In a 20 A tap-off unit the protective earth must connect before the phases and part after them, by wiping along a flat earth face in the trunking. From the axis of an M4 threaded insert, at the level of its flange, the earth face lies 6.4 mm to one side and looks away from the screw, its near edge 25.5 mm up when the unit is home; the contact reaches it through a slot 8.6 mm wide that spans 5.1 to 11 mm from the axis, and a guard ends 43 mm up. The phase contacts grip at 29.5 mm, and earth must lead them by at least 3 mm, press with 15 N or more and share its screw with the lead's ring; 20,000 a year are needed, for indoor use.

Earth has to lead by 3 mm, so the crown of this strip stands 35.5 mm above the flange, 6 mm ahead of the phase contacts' grip.

It is a single leaf of phosphor bronze, 8 × 1.5 mm, stamped and bent in a progressive die and then tinned. Its 12 mm² carries 20 A at 1.7 A/mm². The foot lies flat on the insert's flange with a 4.3 mm hole, so screw, ring and strip clamp metal to metal.

From the foot the leaf rises 9 mm from the screw, then leans back towards the earth face. The face presses the crown in by 2 mm, for an estimated 24 N, to be tested. Bending stress at the foot is then 24 × 36 / 3, about 290 MPa. Beyond the crown the tip turns away again, so it slides onto the face's edge without catching. Bends have a 3 mm inside radius, twice the thickness.

CAD program (build123d, mm):

```python
"""Earth contact, foot down: the insert's flange is at z = 0 and its axis at y = -9."""

from math import cos, radians, sin
from build123d import *

ADD, CUT = Mode.ADD, Mode.SUBTRACT
DRAFT, FINE = 1, 0.6  # degrees: walls; ribs and bores
STUD_HOLE = 4.3
EARTH_Y = -34
EARTH_W = 8
EARTH_T = 1.5
EARTH_R = 3
EARTH_SCREW_Y = -43
EARTH_FOOT = 13.5
EARTH_LEAF = [(EARTH_FOOT, 0), (21.5, 90), (16, 105), (5.2, 55)]


def draw(sketch, start, end, mode=ADD, draft=DRAFT):
    """Extrudes a sketch so that it narrows from the level start to the level end."""
    solid = extrude(sketch, abs(end - start), taper=draft, mode=Mode.PRIVATE)
    add(Pos(Z=start) * (solid if end > start else solid.mirror(Plane.XY)), mode=mode)


def boss(places, d, start, end, mode=ADD, draft=FINE):
    """Drafted round bosses or holes."""
    with BuildSketch() as circles:
        with Locations(*places):
            Circle(d / 2)
    draw(circles.sketch, start, end, mode, draft)


def walk(start, legs):
    """The corners of a line given as lengths and headings."""
    corners = [start]
    for length, heading in legs:
        y, z = corners[-1]
        corners.append((y + length * cos(radians(heading)), z + length * sin(radians(heading))))
    return corners


def bent_strip(corners, thickness, radius, width):
    """A strip bent along a centre line in the y-z plane."""
    with BuildSketch(Plane.YZ) as section:
        with BuildLine():
            FilletPolyline(*corners, radius=radius + thickness / 2)
        trace(line_width=thickness)
    extrude(section.sketch, width / 2, both=True)


EARTH_LINE = walk((-EARTH_FOOT, -EARTH_T / 2), EARTH_LEAF)

with BuildPart() as contact:
    bent_strip(EARTH_LINE, EARTH_T, EARTH_R, EARTH_W)
    boss([(0, EARTH_SCREW_Y - EARTH_Y)], STUD_HOLE, 0, -EARTH_T, CUT, 0)

result = contact.part
```
